A hose conduit on a robot's elbow slides through a bought guide, which has to be held beside the end of an aluminium bar. The bar's end face is 40 by 30 mm with two M8 threads at (±10, 0) from its middle. The guide's foot is 70 by 66 mm and 12 mm thick, lies parallel to that face with its middle at (−70, +47), and is screwed from outside with M8 screws at ±26 and ±22 mm; the conduit runs 58 mm above the foot's underside, along the first direction. Drag on the conduit reaches 300 N at most. Sanding dust settles there. 150 a year.

The guide is offset from the bar in one plane only, so a flat plate is enough. It is laser-cut from 8 mm 6061-T6, then drilled and tapped in a jig.

The outline runs from a 15 mm radius round the bar's screws to three 10 mm corners round the guide's foot. The straight edges between them leave about 58 mm of width beside the hole of the nearer bar screw. The conduit's drag acts 62 mm off the plate's middle: 300 N × 62 mm is 19 N m, which bends that section by about 30 MPa.

Two 9 mm holes take the bar's screws. The guide's four M8 threads are cut right through the plate. Its 8 mm give more than six turns, so no nuts are needed on the back.

CAD program (FreeCAD, mm):

```python
"""Outrigger plate. The middle of the bar's end face is at (-355, 498); the guide's foot lies on z = 0, and the bar on z = 8."""

import math
import FreeCAD as App
import Part
from FreeCAD import Vector

CLEARANCE = {3: 3.4, 4: 4.5, 5: 5.5, 6: 6.6, 8: 9, 10: 11, 12: 13.5, 16: 17.5, 20: 22}


def polar(radius, angle, middle=(0, 0)):
    return Vector(middle[0] + radius * math.cos(math.radians(angle)), middle[1] + radius * math.sin(math.radians(angle)), 0)


def corners(u, v, middle=(0, 0)):
    return [(middle[0] + a * u, middle[1] + b * v) for a, b in ((1, -1), (1, 1), (-1, 1), (-1, -1))]


def oblong(u0, u1, v0, v1, r):
    return [(u1 - r, v0 + r, r), (u1 - r, v1 - r, r), (u0 + r, v1 - r, r), (u0 + r, v0 + r, r)]


def belt(outline):
    """For each circle, the angles about its centre at which the belt runs on and off."""
    leaves = [math.degrees(math.atan2(b[1] - a[1], b[0] - a[0]) - math.acos((a[2] - b[2]) / math.dist(a[:2], b[:2]))) for a, b in zip(outline, outline[1:] + outline[:1])]
    return [(on, on + (off - on) % 360) for on, off in zip(leaves[-1:] + leaves, leaves)]


def wire(outline):
    arcs = [[polar(r, angle, (u, v)) for angle in (on, (on + off) / 2, off)] for (u, v, r), (on, off) in zip(outline, belt(outline))]
    edges = []
    for arc, following in zip(arcs, arcs[1:] + arcs[:1]):
        edges.append(Part.Arc(*arc).toShape())
        edges.append(Part.LineSegment(arc[2], following[0]).toShape())
    return Part.Wire(edges)


HOLDER_HOLES = (26, 22)  # along the conduit and across it
BED_T = 8
OUTRIGGER_X = -355
OUTRIGGER_Z = 498
OUTRIGGER_SCREWS = [(OUTRIGGER_X + way * 10, OUTRIGGER_Z) for way in (-1, 1)]
OUTRIGGER_HOLDER = (-425, 545)

outline = [(OUTRIGGER_X + 12, OUTRIGGER_Z, 15), *oblong(OUTRIGGER_HOLDER[0] - 42, OUTRIGGER_HOLDER[0] + 42, OUTRIGGER_HOLDER[1] - 40, OUTRIGGER_HOLDER[1] + 40, 10)[1:]]
plate = Part.Face(wire(outline)).extrude(Vector(0, 0, BED_T))

holes = [Part.makeCylinder(CLEARANCE[8] / 2, BED_T + 2, Vector(u, v, -1)) for u, v in OUTRIGGER_SCREWS]
# conduit holder, M8 threads right through
holes += [Part.makeCylinder(8 / 2, BED_T + 2, Vector(u, v, -1)) for u, v in corners(*HOLDER_HOLES, OUTRIGGER_HOLDER)]
plate = plate.cut(holes)

result = plate
Part.show(result)
```
